This double gear is the last but one stage in the wheel drive of a small school robot. Positions are in mm along its pin, from the middle of the case.
- Pin: steel, 1.5 across, fixed.
- Driven by a nylon pinion 9 mm to one side: 9 teeth, module 0.5, from -4.9 to -1.6. It must turn three times slower.
- Drives a nylon wheel 9 mm to the other side: 27 teeth, module 0.5, from -0.8 to 2.8, again 3 to 1.
- Tooth form: 20°, pinions shifted out by 0.4 module, wheels in.
- Faces that limit end play: two narrow ribs at -4.6, on opposite sides of the pin, which start 3 mm from the axis, and a seat at 7.3.
- On the driven wheel's axis, a shaft 3.5 across with a collar 5.6 across from -1.7 to -0.8, and a cup 11.4 across from 2.8 to 7.1. They have 0.2 mm of end play each way.
- On the driving pinion's axis, that gear's own wheel, 14 across from -6.9 to -4.9, with the same end play.
- Case walls: 8.5 from the axis.
- Torque: 0.04 N m when a pupil forces the wheel. About 350 rpm, greased.
- 60,000 a year.

Both neighbours are nylon, so I take acetal: unlike plastics wear each other less. Wheel and pinion are moulded in one, which carries the torque without a joint.

The wheel has 27 teeth and is 2.3 mm wide. Its tips pass the driven wheel's shaft at 9 - 7 - 1.75 = 0.25 mm. It ends at -1.9, 0.2 mm short of the collar. End play of gear and shaft can close that gap, so wheel and collar may touch, in grease and with no end thrust from the straight teeth. They can't jam: with the collar as far over as it goes, at -1.9, it stands 2.7 mm from the ribs, and wheel and boss take up 2.5 mm. The pinion has 9 teeth and runs on to 3.1, so it covers the driven wheel's whole 3.6 mm even with its own end play. Its tooth force is 40 N mm / 2.25 mm = 18 N. The outward shift puts the tooth roots at 1.83 mm radius, which leaves 1 mm of wall round the 1.6 mm bore.

A sleeve 3.6 mm across passes beside the cup and ends at 7.1. There the bore widens, so the gear bears only under its teeth. On the wheel's back a boss 8 mm across, 0.2 mm high, runs against the ribs. The driving gear's wheel turns 0.5 mm behind it, and still 0.1 mm when end play brings the two together. The gate sits on the boss beside the bore, within 2 mm of the axis, where neither the ribs nor that wheel reach.

The model, in CadQuery:

```python
"""Third gear."""

import math
import cadquery as cq

PIN_DRAFT = 0.8  # degrees: on bosses and in holes
BACKLASH, ROOT_FLARE = 0.12, 0.2  # in modules
DRIVE_FORM = dict(pressure=20, shift=0.4, addenda=(0.9, 0.9))  # degrees, and the rest in modules; a pinion's and a wheel's addendum
DRIVE_MODULE = 0.5
PINION_TEETH = 9
WHEEL_TEETH = 27
GEAR_BORE = 1.6
SLEEVE = 3.6
GEAR_END = 7.1
THRUST_BOSS = 8
THRUST_H = 0.2
THIRD_WHEEL, THIRD_PINION = (-4.2, -1.9), 3.1


def peg(d, z, draft=0):
    """A round post or hole, d across at z[0]."""
    height = abs(z[1] - z[0])
    if not draft:
        return cq.Workplane("XY", origin=(0, 0, z[0])).circle(d / 2).extrude(z[1] - z[0])
    end = d / 2 - height * math.tan(math.radians(draft))
    return cq.Workplane(obj=cq.Solid.makeCone(d / 2, end, height, cq.Vector(0, 0, z[0]), cq.Vector(0, 0, z[1] - z[0])))


def half_tooth(teeth, pressure, shift, r):
    """Half the angle of an involute tooth at radius r, in modules."""
    pressure = math.radians(pressure)
    there = math.acos(min(1, teeth / 2 * math.cos(pressure) / r))
    return (math.pi / 2 + 2 * shift * math.tan(pressure) - BACKLASH / 2) / teeth + math.tan(pressure) - pressure - math.tan(there) + there


def toothed(module, teeth, z, pressure, shift, addenda, dedendum=1.25):
    """A gear over the span z, with involute teeth, one of them on +x. Pinions are shifted out; wheels give up as much."""
    way, addendum = (1, addenda[0]) if teeth < 17 else (-1, addenda[1])
    base = teeth / 2 * math.cos(math.radians(pressure))
    root, tip = teeth / 2 - dedendum + way * shift, teeth / 2 + addendum + way * shift
    neck = root + 1.25 * ROOT_FLARE
    foot = max(neck, base)
    flank = [(r, half_tooth(teeth, pressure, way * shift, r)) for r in (foot, 0.6 * foot + 0.4 * tip, tip)]
    step, gap = 2 * math.pi / teeth, flank[0][1]
    descent = [(foot, gap), *([(neck, gap)] if neck < foot else []), (root, gap + ROOT_FLARE / root)]
    floor = descent + [(r, step - angle) for r, angle in descent[::-1]]

    def spot(r, angle):
        return (module * r * math.cos(angle), module * r * math.sin(angle))

    outline = cq.Workplane("XY", origin=(0, 0, z[0])).moveTo(*spot(foot, -gap))
    for k in range(teeth):
        turn = k * step
        rising = [spot(r, turn - angle) for r, angle in flank]
        falling = [spot(r, turn + angle) for r, angle in flank[::-1]]
        outline = (
            outline.threePointArc(rising[1], rising[2])
            .lineTo(*falling[0])
            .threePointArc(falling[1], falling[2])
        )
        for r, angle in floor[1:]:
            outline = outline.lineTo(*spot(r, turn + angle))
    return outline.close().extrude(z[1] - z[0])


def cluster_gear(wheel, pinion):
    """Runs on its pin under wheel and pinion; in the sleeve the bore flares."""
    back = wheel[0] - THRUST_H
    return (
        toothed(DRIVE_MODULE, WHEEL_TEETH, wheel, **DRIVE_FORM)
        .union(toothed(DRIVE_MODULE, PINION_TEETH, (wheel[1], pinion), **DRIVE_FORM))
        .union(peg(SLEEVE, (pinion, GEAR_END), PIN_DRAFT))
        .union(peg(THRUST_BOSS, (wheel[0], back), PIN_DRAFT))
        .cut(peg(GEAR_BORE, (back, pinion)))
        .cut(peg(GEAR_BORE + 0.05, (pinion, GEAR_END), -PIN_DRAFT))
    )


result = cluster_gear(THIRD_WHEEL, THIRD_PINION)
```
